- Closes the rear part of a mast column's open channel, and keeps a lift belt off the energy chain beside it.
- Datum: the column's front face (x) and channel-side face (y); heights from its foot.
- Column: a groove at x 162 to 168.4, y 19.7 to 22.3, widening to y 27.4 behind x 165. A guide slot 2.4 mm wide at x 147 opens at y 57.5 in the rear web, whose face is at y 61.
- Chain: x 129.5 to 144.5. Belt teeth: from x 150.9.
- Carriage parts pass at x below 75, and rollers up to y 17.
- An idler turns 4,701 mm up.
- A cable loom enters just above the foot at x 94, through a grommet for a 26 mm hole.
- The two columns are mirror images.
- 600 a year.

The cover has one section along nearly five metres, with a hook and a fin that bent sheet could hardly form. A 6063 extrusion gives both, and then only needs sawing, drilling and painting.

The wall is 2 mm thick and runs from x 78 to 168 at y 20 to 22. It clears the rollers by 3 mm and leaves the front of the channel open for the carriage. Its rear edge hooks into the column's groove.

Held at one edge only, such a strip could swing into the rollers. A 2 mm fin therefore reaches across the channel into the guide slot, with 0.2 mm of play on each side. It stands between chain and belt, 1.5 mm from one and nearly 3 mm from the other.

The length is 4,690 mm, which ends 11 mm below the idler. The 26 mm loom hole is drilled at both ends, 16 mm in, so the same piece turned end for end fits the mirrored column.

CAD program (build123d, mm):

```python
"""Belt cover. It has the loom's hole at both ends, as it is turned over for the left column.
The column's channel-side face, the brief's y = 0, lies at y = 295 here"""

import math
from build123d import *

PY = (0, 1, 0)
CUT = Mode.SUBTRACT
COLUMN_Y = (295, 360)
COLUMN_WEB = 4
STRIP_X, STRIP_Y, STRIP_L, STRIP_HOOK = 78, (315, 317), 4690, (165, 168, 322)  # the cover ends below the idler's yoke
STRIP_FIN = (146, 148)
DUCT_X = 94
LOOM_ENTRY = 16
GROMMET_D = 26


def aim(at, way, x=None):
    """The place at a point whose z points that way."""
    return Plane(origin=at, z_dir=way, x_dir=x).location


def outline(points, r=0):
    """A face through corner points; a corner's third number, or else r, is its radius."""
    face = Face(Wire.make_polygon([(p[0], p[1], 0) for p in points]))
    for p in points:
        if radius := p[2] if len(p) > 2 else r:
            face = face.fillet_2d(radius, [min(face.vertices(), key=lambda v: math.hypot(v.X - p[0], v.Y - p[1]))])
    return face if face.normal_at().Z > 0 else -face


def rods(d, spots, way, length, mode=Mode.ADD):
    with Locations(*[aim(p, way) for p in spots]):
        Cylinder(d / 2, length, align=(Align.CENTER, Align.CENTER, Align.MIN), mode=mode)


def drill(d, spots, way, depth):
    rods(d, spots, way, depth, CUT)


def strip_section():
    """Hooked in at its rear edge. Its fin runs in the column's web, holds it square, and parts the belt's rear run from the energy chain."""
    (y0, y1), (x0, x1, top), (near, far), web = STRIP_Y, STRIP_HOOK, STRIP_FIN, COLUMN_Y[1] - COLUMN_WEB - 0.5
    return outline([(STRIP_X, y0), (x1, y0), (x1, top), (x0, top), (x0, y1), (far, y1), (far, web), (near, web), (near, y1), (STRIP_X, y1)])


with BuildPart() as part:
    extrude(strip_section(), STRIP_L)
    drill(GROMMET_D, [(DUCT_X, STRIP_Y[0], z) for z in (LOOM_ENTRY, STRIP_L - LOOM_ENTRY)], PY, STRIP_Y[1] - STRIP_Y[0])

result = part.part
```
